- Job: hold the fixed upper stop of a pipette's plunger, and close the counter below it.
- Datum: top of the handle's supports, z = 0, on the plunger's axis. Two 2.2 screws at (±4.5, 15.8) and two ribs at (±8.7, -4.6) support it; the room there is 18.8 wide.
- Volume nut: 9 across, 13 high, two opposite keys 2.5 wide out to radius 5.5. It stops at z 33.2, slides up to 19.4 down and must not turn.
- Plunger button: its 7 mm hub passes the stop; its web lands at z 34.7; its skirt, 11.95 inside, comes down to z 20.7.
- Counter: 2 mm axle at (-4.9, 9.3), ending at z -7.5; pinions end at -12.15. A flat click spring is clamped at z -1 by a screw at (4.6, 10).
- Ejector rod: 2.5 at (0, 13.3). Two head arms hook in at z 2, at the sides.
- Loads: 8 N up on the stop, 30 N down on top, 0.05 N·m of twist from the volume nut's keys.
- 121 °C; 30,000 a year.

Any shift of this stop changes the volume, so I choose PPS-GF40, which is stiff and holds its size in steam, in a precision mould.

A slim tower stands on a 3 mm deck. The tower fits between nut and button skirt with a wall of 1.1 mm. The keys reach almost through that wall, so their slots run right through it; two slides form them. The slots are 2.62 wide at the top, leaving 0.12 mm of play at rest, where the volume is set. A 1.5 mm end wall with a 7.3 hole stops the nut below and the button above. With the slots, the tower has about 29 mm², so 30 N gives 1 MPa. The twist puts about 5 N on each key; even without the end wall's help, that bends each half of the tower with only some 15 MPa at its foot, about a tenth of what PPS-GF40 bears.

Under the deck, a 12 mm boss holds 4.5 mm of the axle and keeps the pinions down. Two 1 mm pads bear on the click spring, and a 1.5 mm peg stops it turning. Notches at both sides leave ledges 1 mm thick for the head's arms. A 3 mm hole guides the rod.

CAD program (CadQuery, mm):

```python
"""Frame. Tower with the fixed stop, on a deck that is screwed to the handle.

Names that end in _z, and the z of room(), are heights above the orifice of the pipette's tip.
The part itself is drawn from deck_z, which is the brief's z = 0.
"""

from math import cos, radians, sin, tan
import cadquery as cq

draft = 0.5
lean = tan(radians(draft))
play = 0.1
gate_room = 0.6
room_r = 9.15
room_len = 10.2
floor_z = 206.5
wall = 1.5
deck_z = 235.3
deck_t = 3
deck_screws = [(4.5, 15.8), (-4.5, 15.8)]
screw_hole = 2.3
catch_y = 7
catch_w = 2.8
catch_drop = 1
stop_z = 268.5
nut_r = 4.5
key_w = 2.5
key_play = 0.12
tower_r = 5.95
hub_d = 7
lead_in = 0.3
layer = 1.1
ring_pitch = 5.2
thousands_z = 208.3
tens_z = 219.9
module = 0.75
wheel_teeth = 20
pinion_teeth = 8
axle_r, axle_angle, axle_d, axle_len, post_at, post_r = module * (wheel_teeth + pinion_teeth) / 2, 118, 2, 20, (4.6, 10), 2.2
click_z = 233.9
click_t = 0.4
peg_at = (-0.9, 10.1)
peg_d = 1.5
hundreds_z = tens_z - ring_pitch
base_z = thousands_z - wall
axle_at, axle_z = (axle_r * cos(radians(axle_angle)), axle_r * sin(radians(axle_angle))), base_z + 1
pinion_z = hundreds_z - 2 * layer + 2.5 * play
wire_hole = 3
wire_y = 13.3


def room(z, inset=0):
    """Outline of the handle's inside at height z."""
    width = 2 * (room_r + (z - floor_z) * lean - inset)
    return cq.Workplane("XY").center(0, room_len / 2).slot2D(room_len + width, width, 90)


def frame_recesses():
    """Guide of the volume nut with two slots for its keys, and the ledges under which the head's arms catch."""
    stop, bore = stop_z - deck_z, nut_r + play
    recesses = (
        cq.Workplane("XY")
        .circle(bore + stop * lean)
        .extrude(stop, taper=draft)
        .union(
            cq.Workplane("XY")
            .rect(2 * (tower_r + 0.4), key_w + key_play + 2 * stop * lean)
            .extrude(stop, taper=draft)
        )
    )
    for length, height in ((catch_w + 1.1, deck_t), (catch_w + 2.1, deck_t - catch_drop)):
        recesses = recesses.union(
            cq.Workplane("XY")
            .pushPoints([(side * (room_r + 0.5), catch_y - catch_w - 1) for side in (1, -1)])
            .box(3.2, length, height, centered=(True, False, False))
        )
    return recesses


stop, pad, axle_boss = stop_z - deck_z, click_z + click_t - deck_z, pinion_z + 2 * ring_pitch + 1.5 * play - deck_z

frame = (
    room(deck_z, 1.5 * play)
    .extrude(deck_t, taper=draft)
    # flat for the gate
    .cut(
        cq.Workplane("XY", origin=(0, -(room_r - gate_room + 2 * play) - 5, 0))
        .box(4 * room_r, 10, 4 * deck_t)
    )
    .union(cq.Workplane("XY").circle(tower_r + deck_t * lean).extrude(stop + wall, taper=draft))
    .union(cq.Workplane("XY").pushPoints([axle_at]).circle(post_r).extrude(axle_boss, taper=draft))
    # pads and peg for the click spring
    .union(cq.Workplane("XY").pushPoints([post_at]).circle(post_r).extrude(pad))
    .union(cq.Workplane("XY").pushPoints([peg_at]).circle(peg_d - play).extrude(pad))
    .union(cq.Workplane("XY", origin=(*peg_at, pad - 1)).circle(peg_d / 2).extrude(1))
    .cut(frame_recesses())
    .cut(cq.Workplane("XY").circle(hub_d / 2 + 0.15).extrude(stop + wall))
    .cut(
        cq.Workplane("XY", origin=(*axle_at, axle_boss))
        .circle(axle_d / 2 + 0.02)
        .extrude(axle_z + axle_len + 0.3 - deck_z - axle_boss)
    )
    .cut(
        cq.Workplane(
            obj=cq.Solid.makeCone(axle_d / 2 + lead_in, axle_d / 2, 2 * lead_in, cq.Vector(*axle_at, axle_boss))
        )
    )
    .cut(
        cq.Workplane("XY")
        .pushPoints([post_at, *deck_screws])
        .circle(screw_hole / 2)
        .extrude(deck_t, both=True)
    )
    .cut(cq.Workplane("XY").center(0, wire_y).circle(wire_hole / 2).extrude(deck_t))
)

result = frame
```
